This wall divides a waste cabinet into a wet front and an electrical rear. Datum: cabinet floor, centre line, y forward from the rear face.

- Side walls: x = ±251.6. Underside of the cabinet's top: z = 446.7, with side flanges 1.2 mm lower.
- Waste containers stand in front from y = 310. Their two trays hang on this wall at z = 60, x = ±92, with about 47 N each.
- A drawer above them has its underside at z = 418 and reaches back to y = 199. A 20 N magnet with an M4 stud holds it from behind at x = 0, z = 428.
- Wet side: M8 x 1 level sensors at x = ±92, z = 305, whose 10 mm heads touch the containers; M8 x 1 leak sensor at x = 0, z = 16; valve at x = 200, z = 392, two M4 screws 44 mm apart.
- Dry side: power supply centred on x = 40, z = 150, holes 150 x 50 mm apart; M4 earth stud at x = 200, z = 150.
- A hose and a cable cross at z = 392, x = -98 and 150, in 16 mm grommets.

250 a year; splashes of water, ethanol and oil.

The drawer reaches further back than the containers, so a flat wall that clears it would stand 135 mm behind them, out of the level sensors' reach. I fold one sheet into a step. It rises at y = 300, runs back under the drawer at z = 414, 4 mm below it, and goes up again at y = 175 to just under the top's flanges. No joint in the sheet faces the liquid.

Its edges alone do not keep liquid out: the step, the wall above it and the lowest 30 mm of the wall stop 2.4 mm short of each side wall, and a spill on the step would run through to the electrical side. The upper edge leaves a slit of up to 1.8 mm under the cabinet's top, where a splash could pass. So after coating, and before the electrical parts go in, a bead of neutral-curing silicone sealant closes the sheet to the floor, to both side walls over its whole height, step included, and to the top and its flanges; it is laid from the rear, 6 mm wide, and so bridges the slits and laps at least 3 mm of sheet. Silicone stands splashes of ethanol and oil, while polyurethane softens in ethanol.

It is 1.21 mm DC01, punched and folded. A 20 mm foot and 20 mm side returns point to the dry side; they give the welds to floor and walls their lap and stiffen the sheet behind the trays.

Sensors, valve and magnet screw into extruded, tapped collars, because 1.21 mm alone holds too little thread and nuts would be out of reach once the cabinet is closed. The supply has plain 4.5 mm holes for screws from the front. The wall is powder coated with the cabinet.

The part in build123d (millimetres):

```python
"""Base partition."""

from build123d import *

UP = Rot(0, 0, 0)
DOWN = Rot(180, 0, 0)
REAR = Rot(90, 0, 0)
FRONT = Rot(-90, 0, 0)
UNDER = (Align.CENTER, Align.CENTER, Align.MAX)


def grid(xs, ys, zs, facing=UP):
    """Places at each x, y and z. A fastener's place is the face that its head bears on."""
    xs, ys, zs = (v if isinstance(v, (list, tuple)) else [v] for v in (xs, ys, zs))
    return [Pos(x, y, z) * facing for x in xs for y in ys for z in zs]


def on(frames, places):
    """The places, repeated in each frame."""
    frames, places = (v if isinstance(v, list) else [v] for v in (frames, places))
    return [frame * place for frame in frames for place in places]


def both(v):
    return -v, v


T = 1.21  # sheet of this wall and of the cabinet
GT = 1.9  # channel under the floor that carries the castors
COLLAR = 1.2  # height of an extruded, tapped collar
W = 508
BASE_Z = 21
BASE_H = 500
INSIDE_X = W / 2 - 2 * T
CASTOR_H = 70
BASE_FLOOR = CASTOR_H + GT + T - BASE_Z
PARTITION_Y = 300
EARTH = Pos(200, PARTITION_Y - T, 150) * REAR  # the coat is masked here
SUPPLY, SUPPLY_HOLES = Pos(40, PARTITION_Y - T, 150) * REAR, grid(both(75), both(25), -T, DOWN)
SHELF_Z = 470
ROOF_Y, ROOF_Z = 175, SHELF_Z - 4 - BASE_FLOOR  # the wall runs back under the drawer and up behind it
SHELF_CATCH = Pos(0, ROOF_Y, ROOF_Z + 14) * FRONT
BAY_Z = 60
CAN_X = both(92)
HIGH_SENSORS = grid(CAN_X, PARTITION_Y, BAY_Z + 245, FRONT)
LEAK_SENSOR = Pos(0, PARTITION_Y, 16) * FRONT
FLANGE_SCREWS = grid(both(22), 0, 2)
WASTE_GROMMETS = grid((-98, 150), PARTITION_Y, ROOF_Z - 22, FRONT)
WASTE_VALVE = Pos(200, PARTITION_Y, ROOF_Z - 22) * FRONT


def prism(axis, points, start, end, radii=()):
    """An outline drawn along x (y, z), y (x, z) or z (x, y); radii: pairs of corner and radius."""
    plane = {"x": Plane.YZ.offset(start), "y": Plane.XZ.offset(-end), "z": Plane.XY.offset(start)}[axis]
    with BuildPart() as body:
        with BuildSketch(plane) as outline:
            Polygon(*points, align=None)
            for corner, radius in radii:
                fillet(outline.vertices().sort_by_distance((*corner, 0))[0], radius)
        extrude(amount=end - start, dir=plane.z_dir)
    return body.part


def fold(axis, points, t, start, end, radius=None):
    """Sheet folded square along one face's line; the metal lies to the left of the line."""
    line, radius = [Vector(p) for p in points], radius or t
    left = [Vector(), *((b - a).normalized().rotate(Axis.Z, 90) * t for a, b in zip(line, line[1:])), Vector()]
    other = [p + a + b for p, a, b in zip(line, left, left[1:])]
    radii = []
    for k in range(1, len(line) - 1):
        outer, inner = (line[k], other[k]) if left[k].cross(left[k + 1]).Z > 0 else (other[k], line[k])
        radii += [((outer.X, outer.Y), radius + t), ((inner.X, inner.Y), radius)]
    add(prism(axis, [(p.X, p.Y) for p in line + other[::-1]], start, end, radii))


def holes(places, d, depth=6):
    with Locations(places):
        Cylinder(d / 2, 2 * depth, mode=Mode.SUBTRACT)


def collars(places, m, grip, t):
    """Extruded and tapped holes in a sheet that lies grip under the screws' heads."""
    with Locations(on(places, Pos(0, 0, -grip))):
        Cylinder((m + t) / 2, t + COLLAR, align=UNDER)
        Cylinder(m / 2, t + COLLAR, align=UNDER, mode=Mode.SUBTRACT)


def partition(sensors, *line):  # foot, wall and step; only the lower wall has side returns, and the slits beside the rest are sealed
    back = PARTITION_Y - 20
    fold("x", [(back, 0), (PARTITION_Y, 0), *line], T, *both(INSIDE_X - 2 * T))
    fold("z", [(INSIDE_X, back), (INSIDE_X, PARTITION_Y), (-INSIDE_X, PARTITION_Y), (-INSIDE_X, back)], T, 30, line[0][1] - 5)
    collars(sensors + [LEAK_SENSOR], 8, 0, T)


with BuildPart() as piece:
    partition(HIGH_SENSORS, (PARTITION_Y, ROOF_Z), (ROOF_Y, ROOF_Z), (ROOF_Y, BASE_H - BASE_FLOOR - 3))
    collars(SHELF_CATCH, 4, 0, T)
    collars(on(WASTE_VALVE, FLANGE_SCREWS), 4, 2, T)
    holes(WASTE_GROMMETS, 16)
    holes(on(SUPPLY, SUPPLY_HOLES), 4.5)
    holes(EARTH, 4)

result = piece.part
```
